The rack drive of a travelling robot sits on a plate 18 mm thick that can slide 3 mm either way on the carriage before its screws are tightened. I want a small fixed abutment beside that plate, holding an M10 × 40 set screw that pushes the plate toward the rack and so sets the tooth mesh. A locknut goes on the far side.

The screw must meet the plate's edge near mid-thickness. Two M8 threads, 44 mm apart along the plate's edge and 18 mm deep, are ready in the carriage, 16 mm from that edge; the screws for them are M8 × 30. At peak drive force the teeth push back with 2.9 kN, and the abutment should hold that alone. One per track, 40 a year.

A plain block 20 × 70 × 20 mm does this. Its near face stands 6 mm from the drive plate, so the plate keeps its 3 mm of slide.

The M10 thread runs right through at 10 mm height, close to the middle of the 18 mm plate edge. Twenty millimetres of thread is two diameters, so the screw is guided well and won't strip under repeated setting.

Two 9 mm holes at ±22 mm take the M8 screws; 20 mm of block leaves them 10 mm of grip in the carriage. The push of 2.9 kN at 10 mm height tips the block with 29 N m. About its rear edge, 10 mm behind the screws, that is 1.45 kN in each, far below their preload. Between the M10 thread and each hole 12.5 mm of steel remains.

It is sawn from S235 flat bar, drilled, tapped and painted. Nothing here calls for a milled face.

CAD program (OpenSCAD, mm):

```openscad
// Jack block.

$fn = 96;

eps = 0.01;

clear_8 = 9;
jack = [20, 70, 20];
jack_holes = [for (y = [-22, 22]) [0, y, jack[2]]];
jack_screw = [jack[0] / 2, 0, jack[2] / 2];

// A plain hole that goes down from the origin, through a part of the given depth.
module hole(d, depth) {
    translate([0, 0, -depth - eps])
        cylinder(d = d, h = depth + 2 * eps);
}

difference() {
    translate([-jack[0] / 2, -jack[1] / 2, 0])
        cube(jack);

    for (p = jack_holes)
        translate(p)
            hole(clear_8, jack[2]);

    translate(jack_screw)
        rotate([0, 90, 0])
            hole(10, jack[0]);
}
```
